Inside a gas coupling, a spring-loaded valve slides along the axis. This fixed part steers it, backs up its spring and lets the gas through. Take the face resting on the circlip as zero, towards the valve.

- Socket: 17 H9 bore, with room up to 4 mm. A DIN 472 circlip 17 × 1 holds the part at zero; its ring and lugs cover some of the face.
- Valve stem: 3.42 mm across, reaching from 15 to 30 mm when shut. At 30 mm it has a 5.8 mm shoulder.
- Travel must end after 7 mm, on this part.
- Spring: 8.6 mm outside, 6.4 mm inside, seated at 3 mm, up to 36 N.
- Gas passage: at least 45 mm², however the part is turned in its socket.
- Helium with traces of oil.

6,000 pieces a year are needed.

This is a flange with a long hub, turned from brass C360, whose lead helps the steered stem to slide. Flange, hub and bore are cut in one chucking.

The flange is 16.9 mm across and 3 mm thick, which puts the spring's seat in place. The 5.8 mm hub fits inside the spring and centres it. It ends at 23 mm, 7 mm short of the valve's shoulder, and so forms the stop. The 3.5 mm bore gives the stem 0.08 mm of play and holds 8 mm of it when the valve is shut.

Six holes of 3.8 mm on an 11.2 mm circle open 68 mm². In the worst position the circlip covers about 17 mm², leaving about 50. The holes cannot grow much: 0.8 mm of metal remains towards the hub and 0.95 mm towards the rim. They are drilled in a jig.

The model, in CadQuery:

```python
"""Poppet guide."""

import cadquery as cq

TAIL_L = 13
EDGE = 0.3
FACE_Z = 32.5
STROKE, TRAVEL = 5, 7  # coupled, and at the stop; the way is fully open from 3.5
TIP_Z = FACE_Z + STROKE
SOCKET_D, CLIP_Z = 17, 2.5 - TAIL_L
CLIP_T = 1
GUIDE_Z = CLIP_Z + CLIP_T
GUIDE_D, GUIDE_T, HUB_D, GUIDE_BORE = SOCKET_D - 0.1, 3, 5.8, 3.5
WAYS, WAY_D, WAY_CIRCLE = 6, 3.8, 11.2
HEAD_L = 5
SHANK_L = 12
HEAD_Z = TIP_Z - HEAD_L
GUIDE_L = HEAD_Z - SHANK_L - TRAVEL - GUIDE_Z

guide = (
    cq.Workplane("XY")
    .circle(GUIDE_D / 2)
    .extrude(GUIDE_T)
    .union(cq.Workplane("XY").circle(HUB_D / 2).extrude(GUIDE_L))
    .faces(">Z")
    .edges()
    .chamfer(EDGE)
    .faces(">Z")
    .workplane()
    .hole(GUIDE_BORE)
    .faces(">Z")
    .workplane()
    .polarArray(WAY_CIRCLE / 2, 0, 360, WAYS)
    .hole(WAY_D)
)

result = guide
```
